- Four of these hold an inlet louver in the mouth of a cryopump's cold shield, and take its heat to the shield. 1,200 a year.
- Datum: the shield's rim and axis; depths run into the shield.
- Shield: 293 mm bore, 1.5 mm copper. For each lug it has two 3.4 mm holes, 7.9 mm deep in the mouth and 2.2° to either side of the lug's middle.
- Louver: its foot presses indium foil, 11 mm across, against the lug at 1.9 mm depth. One M4 screw at 139 mm radius pulls with 2 kN and reaches 7.8 mm into the lug.
- The foot's flat ends 9 mm beside the screw's axis, where it bends up into a spoke.
- The louver's rings reach 114 mm radius.
- The louver weighs about 0.8 kg and collects up to 31 W, so each lug carries 2 N and 8 W.
- Vacuum, 80 to 100 K, warmed to 70 °C at times.

Eight watts must cross this block with little rise in temperature, so it is OFHC copper. Over about 10 mm, through a section of 18 × 12 mm, the drop is 8 × 0.01 / (500 × 0.000216) = 0.7 K. Stainless steel would lose over 40 K.

The block is milled from flat bar, 15 mm deep, 18 mm wide and 12 mm high. Its back is curved to the shield's 146.5 mm radius. A flat back would stand 0.28 mm off in the middle, too much for a good solder joint. Solder carries the heat, and two M3 screws through the shield hold the lug in place.

The width follows from the foot, whose flat reaches 9 mm to the side of the screw. It also leaves about 1.8 mm of copper on both sides of each M3 thread, toward the M4 thread and toward the edge.

The M4 thread goes right through the 12 mm height, so the screw can't bottom. The M3 holes are tapped radially in a jig. Tumbling finishes the loose lug. It is nickel plated together with the shield, after soldering, so that the solder meets bare copper.

The model, in CadQuery:

```python
"""Shield lug.

The origin is on the M4 thread's axis, 139 mm from the shield's axis and
1.9 mm deep from its rim; x runs outward and z into the shield.
"""

import cadquery as cq

SHIELD_BORE = 293
LUG_T, LUG_W, LUG_H, LUG_R, LUG_SPREAD = 15, 18, 12, 139, 2.2


def cross_hole(d, z, start, end, angle):
    return (
        cq.Workplane("YZ", origin=(start - LUG_R, 0, z))
        .circle(d / 2)
        .extrude(end - start)
        .rotate((-LUG_R, 0, 0), (-LUG_R, 0, 1), angle)
    )


blank = (
    cq.Workplane("XY")
    .box(2 * LUG_T, LUG_W, LUG_H, centered=(True, True, False))
    .translate((SHIELD_BORE / 2 - LUG_R, 0, 0))
)

lug = (
    cq.Workplane("XY", origin=(-LUG_R, 0, 0))
    .circle(SHIELD_BORE / 2)
    .extrude(LUG_H)
    .intersect(blank)
    .faces(">Z")
    .workplane(origin=(0, 0, 0))
    .hole(4)
)

for angle in (-LUG_SPREAD, LUG_SPREAD):
    lug = lug.cut(cross_hole(3, LUG_H / 2, LUG_R - LUG_T, LUG_R + LUG_T, angle))

result = lug
```
